Please design the contact spring for a hold-to-run switch in a battery game. Two identical ones cross at a right angle, one face up and one face down, 2.35 mm apart face to face. We need 400,000 a year.

Take the fixing screw's centre as datum. The screw is 2.2 mm with a 4.2 head, on a 4.6 mm plastic boss. A fork 6.4 mm wide stands 4 mm behind it. The leaves cross 26 mm in front. At 23 mm a lever's nose bears on the upper leaf: it holds it 0.25 mm down at rest and pushes it to 2.5 mm. The switch must be open at rest and closed well before the end, and the leaf must spring back every time.

It carries 0.6 A at 6 V, and 1.6 A in a jam. A thin wire is soldered on before fitting. Household air, no sealing.

The leaf is spring, conductor and contact at once, so I stamp it from 0.3 mm phosphor bronze and nickel-plate it against tarnish. It is 6 mm wide, which fits the fork with 0.4 mm of play.

The free length from the boss's edge to the nose is 20.7 mm. Pushed 2.5 mm there, the root sees about 3 x 110,000 x 0.3 x 2.5 / (2 x 20.7²) = 290 MPa, well under the 500 or so that spring-hard strip takes.

At 26 mm I emboss a long bead, 0.3 mm high. On crossed leaves the two beads lie across each other and meet in a small spot, which still happens if a leaf sits slightly off. They leave a 1.75 mm gap, less the 0.3 mm that the nose takes up at rest.

The tail runs 10 mm behind the screw, with a 1.2 mm eye for the wire.

The model, in FreeCAD:

```python
"""Switch leaf."""

import FreeCAD as App
import Part
from FreeCAD import Vector

LEAF_T, LEAF_W, LEAF_TIP, LEAF_TAIL, LEAF_HOLE, SOLDER_AT, SOLDER_HOLE = 0.3, 6, 28.5, 10, 2.3, -8, 1.2
LEAF_REACH = 26
BEAD_L, BEAD_W, BEAD_R, BEAD_H = 2.4, 0.8, 0.3, 0.3


def rounded_block(length, width, height, radius, corner):
    block = Part.makeBox(length, width, height, corner)
    upright = [e for e in block.Edges if abs(e.tangentAt(e.FirstParameter).z) > 0.9]
    return block.makeFillet(radius, upright)


# Switch leaf with a contact bead at its tip and a solder eye in its tail
leaf = rounded_block(LEAF_TIP + LEAF_TAIL, LEAF_W, LEAF_T, 1, Vector(-LEAF_TAIL, -LEAF_W / 2, 0))
for x, diameter in ((0, LEAF_HOLE), (SOLDER_AT, SOLDER_HOLE)):
    leaf = leaf.cut(Part.makeCylinder(diameter / 2, LEAF_T + 2, Vector(x, 0, -1)))

# The bead slopes at 45 degrees above z = 0 and has a straight root below it
bead_l = BEAD_L + 2 * BEAD_H
bead_w = BEAD_W + 2 * BEAD_H
bead = rounded_block(
    bead_l, bead_w, 2 * BEAD_H, BEAD_R + BEAD_H, Vector(-bead_l / 2, -bead_w / 2, -BEAD_H)
)
bead_top = max(bead.Faces, key=lambda f: f.CenterOfMass.z)
bead = bead.makeChamfer(BEAD_H, bead_top.Edges)

result = (
    leaf
    .fuse(bead.translated(Vector(LEAF_REACH, 0, LEAF_T)))
    .cut(bead.translated(Vector(LEAF_REACH, 0, 0)))
    .removeSplitter()
)
Part.show(result)
```
